Design the cover that closes the top of a ward robot's base, round the column that carries its body. With the datum on the column's axis at the top of the steel deck, the skirt's upper rim stands at 6 mm and measures 216 x 224 mm outside, while a light waist shell of 0.5 kg stands on the cover at 19.5 mm. The cover stands on 18 mm spacers and is held by M4 screws through them into the deck at x = ±64 and ±84, y = ±100, and holds the waist by four M4 screws on an 80 mm radius, at 45 degrees to the axes. It is lowered over the column's 140 mm top flange. It is wiped daily, drips must run off outside the skirt, and 12 are built a year.

The cover carries half a kilogram, so it is really a drip cap, and 1.5 mm 5052 sheet is enough. It is laser-cut and has four lips bent down, which stiffen the edges and hide the skirt's raw rim.

Outside it measures 220 x 228 mm, 2 mm more than the skirt on every side. The lips are 13 mm deep and end 0.5 mm above the rim, so water drops onto the skirt's outer slope and the cover never rests on the rim.

The middle hole is 144 mm, which lets the 140 mm flange through with 2 mm to spare all round. That still leaves almost 6 mm of sheet beside the waist's screw holes. All twelve holes are 4.5 mm for M4.

The lips stop short of the corners, so there is nothing to weld. Their edges are broken by 0.3 mm, because a hand with a cloth runs along them, and the lid is powder-coated.

CAD program (OpenSCAD, mm):

```openscad
// Deck lid. Its origin is on the column's axis in the lid's top face, 19.5 mm above the deck.

$fn = 192;
eps = 0.01;

CLEAR_4 = 4.5;  // clearance hole for M4
LID_X = 110;
LID_Y = 114;
LID_LIP = 13;
LID_T = 1.5;
LID_SCREW_X = [64, 84];
LID_SCREW_Y = 100;
WAIST_HOLE = 144;
WAIST_SCREW_R = 80;

bend = 2 * LID_T;  // outer radius of the bends

module lid_holes() {
    for (x = LID_SCREW_X, a = [-1, 1], b = [-1, 1])
        translate([a * x, b * LID_SCREW_Y]) circle(d = CLEAR_4);
}

module waist_holes() {
    for (k = [0:3])
        rotate(45 + 90 * k) translate([WAIST_SCREW_R, 0]) circle(d = CLEAR_4);
}

function arc(r, from, to, steps = 48) = [
    for (i = [0:steps])
        let (a = from + (to - from) * i / steps)
            [r * cos(a), r * sin(a) - bend]
];

// Bends a leg down from the plate's edge, which is at x = 0.
module flange(half) {
    rotate([90, 0, 0])
        linear_extrude(2 * half, center = true)
            polygon(concat(
                [[-eps, 0]],
                arc(bend, 90, 0),
                [[bend, -LID_LIP], [bend - LID_T, -LID_LIP]],
                arc(bend - LID_T, 0, 90),
                [[-eps, -LID_T]]
            ));
}

module deck_lid() {
    translate([0, 0, -LID_T])
        linear_extrude(LID_T)
            difference() {
                square([2 * (LID_X - bend), 2 * (LID_Y - bend)], center = true);
                circle(d = WAIST_HOLE);
                lid_holes();
                waist_holes();
            }

    for (k = [0:3]) {
        out = k % 2 == 1 ? LID_Y - bend : LID_X - bend;
        half = (k % 2 == 1 ? LID_X - bend : LID_Y - bend) - 0.5;
        rotate(90 * k) translate([out, 0, 0]) flange(half);
    }
}

deck_lid();
```
